- Houses the control contacts and wiring on the tool half of a robot tool changer.
- Datum: middle of the back edge of the mating face; x outwards, y along, depth down.
- Carrier ledge: 87.2 mm wide, 15 deep, its wall an arc of 74.2 mm radius about x −80.2. M6 threads at x −7.2, y ±36.5; 4 mm dowels at x −6.2, y ±28.
- Contact block at x 17, y −32: flange 30 x 3 mm on a shoulder 13 deep, 26 mm tail with O-ring to 17 deep, wire ends to 21. Dowel 2.5 mm, 15.4 mm towards +y. Removable.
- The robot's block, 26 mm wide and 30 mm with its seal, enters 6.5 mm; its seal runs on the face at 34 mm diameter.
- Lid at x 42: 132 x 43 mm, M4 screws 4.5 mm from its edges. Its connector (y −28, 21.5 deep, 32 mm wide) ends at x 46.
- Earth lug, M4.
- Tool flange plane: 44 deep.
- Splashes, spatter; 500 a year.

I mill it from solid 6061-T6, because the ledge tongue, the contact seat and the wiring room must hold their places to each other, and 500 a year pays for no mould.

The tongue is 86.6 mm wide and 15 mm thick, cut to an arc so that it clears the ledge's wall, with two counterbored M6 holes and two dowel holes. The body is 43 mm deep, 1 mm short of the tool's flange plane.

The wiring room opens towards the lid, so one cutter direction clears it. Its floor is 3.5 mm thick behind the contacts and 8.5 mm elsewhere, where the earth screw needs thread. A shallow relief at the rim gives the connector's upper wires room to bend.

A 33.6 mm well, 8 mm deep, takes the robot's block and leaves the face whole under its seal. An M3 set screw, reached with the lid off, holds the contact block. Its hole leads from the wet side of the block's O-ring into the wiring room, and splashes would creep in along a dry thread. So the screw goes in with low-strength threadlocker, which fills the thread and still lets the 1.5 mm key turn it out; each time the block is changed, the thread is cleaned and the threadlocker put on afresh. The lid's O-ring lies in a groove 2 mm wide and 1.15 mm deep. A 10 x 3.3 mm step runs along the lower back edge.

The part in CadQuery (millimetres):

```python
"""Tool control housing."""

import cadquery as cq


def both(size, middle=0):
    return middle - size, middle + size


CLEARANCE = {6: 6.6}
COUNTERBORE = {6: 11}
PITCH = {4: 0.7}
LEAD_IN = 0.5
DOWEL_GRIP = 0.02
DOWEL_PLAY = 0.05
FACE_GROOVE = 2
FACE_GROOVE_DEPTH = 1.15
EARTH_LUG = (8, 12, 5, 3.9, 0.8)  # DIN 46234: ring, reach, barrel length and diameter, sheet
EARTH_SCREW = (4, 6)
TOOTHED_WASHER = (4.3, 8, 0.5)  # DIN 6798 A
BODY = 160
FLANK = BODY / 2
LEDGE_DEPTH = 15
LEDGE_SCREW, LEDGE_DOWEL = (73, 36.5), (74, 28)
DOWEL_D = 4
SEAT = FLANK + 0.2  # from the centre of the ledge's arc to the module's back
TONGUE_WIDTH = 86.6
TONGUE_RELIEF = 74.5
TONGUE_TIP = 3.5
LEDGE_HEAD = 6.5
BLOCK_D, BLOCK_FLANGE_D, BLOCK_FLANGE, BLOCK_SEAT, FRONT_WALL = 26, 30, 3, -13, -17
BLOCK_TAIL_D = BLOCK_D + 0.4
KEY_D, KEY_LENGTH, KEY_AT = 2.5, 5, 15.4  # a dowel in the seat's wall clocks each block
BLOCK_WELL = (33.6, 8)  # diameter, depth
CONTROL_LENGTH = 132
CONTROL_WIDTH = 42
CONTROL_DEPTH = 43
CONTROL_BLOCK, CONTROL_PLUG_Y = (17, -32), -28
CONTROL_FLOOR, CONTROL_WALL, ROOM_CORNER = 3.5, 6, 6.5
CONTROL_PAD, CONTROL_PAD_END, CONTROL_EARTH_EDGE = 8.5, 14, 5.5  # beside the block the floor is thicker, for the earth screw
PLUG_RELIEF_FLOOR, PLUG_RELIEF_WIDTH, PLUG_RELIEF_TOP = 36, 38, -5  # room for the wires behind the connector's upper contacts
BLOCK_SCREW = (3, 4)  # this set screw holds the block, which is changed as a whole; threadlocker seals its thread against splashes
LID_SCREW_EDGE = 4.5
SEAL_EDGE = 2.5  # from a housing's face and back to the middle of its lid's O-ring
LID_SEAL = (CONTROL_DEPTH - 2 * SEAL_EDGE, 122, 12.5)  # height, length, corner radius
HEEL_NOTCH = (10, 3.3)  # at the back of the tool side's housings

KEY_FOOT = BLOCK_SEAT + BLOCK_FLANGE - KEY_LENGTH
CONTROL_END = CONTROL_LENGTH / 2


def slab(xs, ys, zs, corner=0):
    """A block between the given limits, with its corners rounded along x."""
    low = tuple(min(limits) for limits in (xs, ys, zs))
    size = [abs(b - a) for a, b in (xs, ys, zs)]
    block = cq.Workplane("XY", origin=low).box(*size, centered=False)
    return block.edges("|X").fillet(corner) if corner else block


def side_holes(d, depth, x, points):
    """Holes into the housing from a face that looks along x; a tapped hole has its thread's major diameter."""
    return cq.Workplane("YZ", origin=(x, 0, 0)).pushPoints(points).circle(d / 2).extrude(-depth)


def frame_groove():
    """A face groove in which an O-ring lies as a rounded rectangle."""
    height, length, corner = LID_SEAL
    xs = (CONTROL_WIDTH - FACE_GROOVE_DEPTH, CONTROL_WIDTH)
    outer, inner = [
        slab(xs, both((length + grow) / 2), both((height + grow) / 2, -CONTROL_DEPTH / 2), corner + grow / 2)
        for grow in (FACE_GROOVE, -FACE_GROOVE)
    ]
    return outer.cut(inner)


def tongue():
    """The tongue with its two screws and two dowel holes, cut to an arc that clears the ledge's wall."""
    relief = cq.Workplane("XY").center(-SEAT, 0).circle(TONGUE_RELIEF).extrude(-LEDGE_DEPTH)
    return (
        cq.Workplane("XY")
        .moveTo(-SEAT / 4, 0)
        .rect(SEAT / 2, TONGUE_WIDTH)
        .extrude(-LEDGE_DEPTH)
        .cut(relief)
        .edges("|Z")
        .edges("<X")
        .fillet(TONGUE_TIP)
        .pushPoints([(LEDGE_SCREW[0] - SEAT, y) for y in both(LEDGE_SCREW[1])])
        .cboreHole(CLEARANCE[6], COUNTERBORE[6], LEDGE_HEAD)
        .pushPoints([(LEDGE_DOWEL[0] - SEAT, y) for y in both(LEDGE_DOWEL[1])])
        .hole(DOWEL_D + DOWEL_PLAY)
    )


def block_seat():
    """A block's flange lies on a shoulder, beside its dowel; its tail is sealed in the bore, and looks into the housing."""
    x, y = CONTROL_BLOCK
    well, flange, tail = BLOCK_WELL[0] / 2, BLOCK_FLANGE_D / 2, BLOCK_TAIL_D / 2
    bore = (
        cq.Workplane("XZ", origin=(x, y, 0))
        .polyline([
            (0, 0),
            (well, 0),
            (well, -BLOCK_WELL[1]),
            (flange, -BLOCK_WELL[1]),
            (flange, BLOCK_SEAT),
            (tail + LEAD_IN, BLOCK_SEAT),
            (tail, BLOCK_SEAT - LEAD_IN),
            (tail, FRONT_WALL - 1),
            (0, FRONT_WALL - 1),
        ])
        .close()
        .revolve(360, (0, 0), (0, 1))
    )
    key = cq.Workplane("XY").moveTo(x, y + KEY_AT).circle((KEY_D - DOWEL_GRIP) / 2).extrude(KEY_FOOT)
    return bore.union(key)


housing = slab((0, CONTROL_WIDTH), both(CONTROL_END), (-CONTROL_DEPTH, 0)).union(tongue())

lid_screws = [
    (y, z)
    for y in both(CONTROL_END - LID_SCREW_EDGE)
    for z in (LID_SCREW_EDGE - CONTROL_DEPTH, -LID_SCREW_EDGE)
]
housing = housing.cut(side_holes(4, 9, CONTROL_WIDTH, lid_screws))

# the wiring room with its seal, the block's seat and set screw, and the earth screw
end, heights = CONTROL_END - CONTROL_WALL - 2, (CONTROL_WALL - CONTROL_DEPTH, FRONT_WALL)
block_screw_z = BLOCK_SEAT + (LEAD_IN + BLOCK_FLANGE) / 2
earth_z = CONTROL_WALL + CONTROL_EARTH_EDGE - CONTROL_DEPTH
earth_stack = TOOTHED_WASHER[2] + EARTH_LUG[4]  # the toothed washer and the lug under the earth screw's head
earth_depth = EARTH_SCREW[1] - earth_stack + 1.6 * PITCH[EARTH_SCREW[0]]
housing = (
    housing
    .cut(slab((CONTROL_PAD, CONTROL_WIDTH), both(end), heights, ROOM_CORNER))
    .cut(slab((CONTROL_FLOOR, CONTROL_WIDTH), (-CONTROL_PAD_END, -end), heights, ROOM_CORNER))
    .cut(slab(
        (PLUG_RELIEF_FLOOR, CONTROL_WIDTH),
        both(PLUG_RELIEF_WIDTH / 2, CONTROL_PLUG_Y),
        (heights[0], PLUG_RELIEF_TOP),
        ROOM_CORNER,
    ))
    .cut(frame_groove())
    .cut(block_seat())
    .cut(side_holes(BLOCK_SCREW[0], BLOCK_SCREW[1] + 1, PLUG_RELIEF_FLOOR, [(CONTROL_BLOCK[1], block_screw_z)]))
    .cut(side_holes(EARTH_SCREW[0], earth_depth, CONTROL_PAD, [(0, earth_z)]))
)

width, height = HEEL_NOTCH
result = housing.cut(slab((0, width), both(CONTROL_END), (-CONTROL_DEPTH, height - CONTROL_DEPTH)))
```
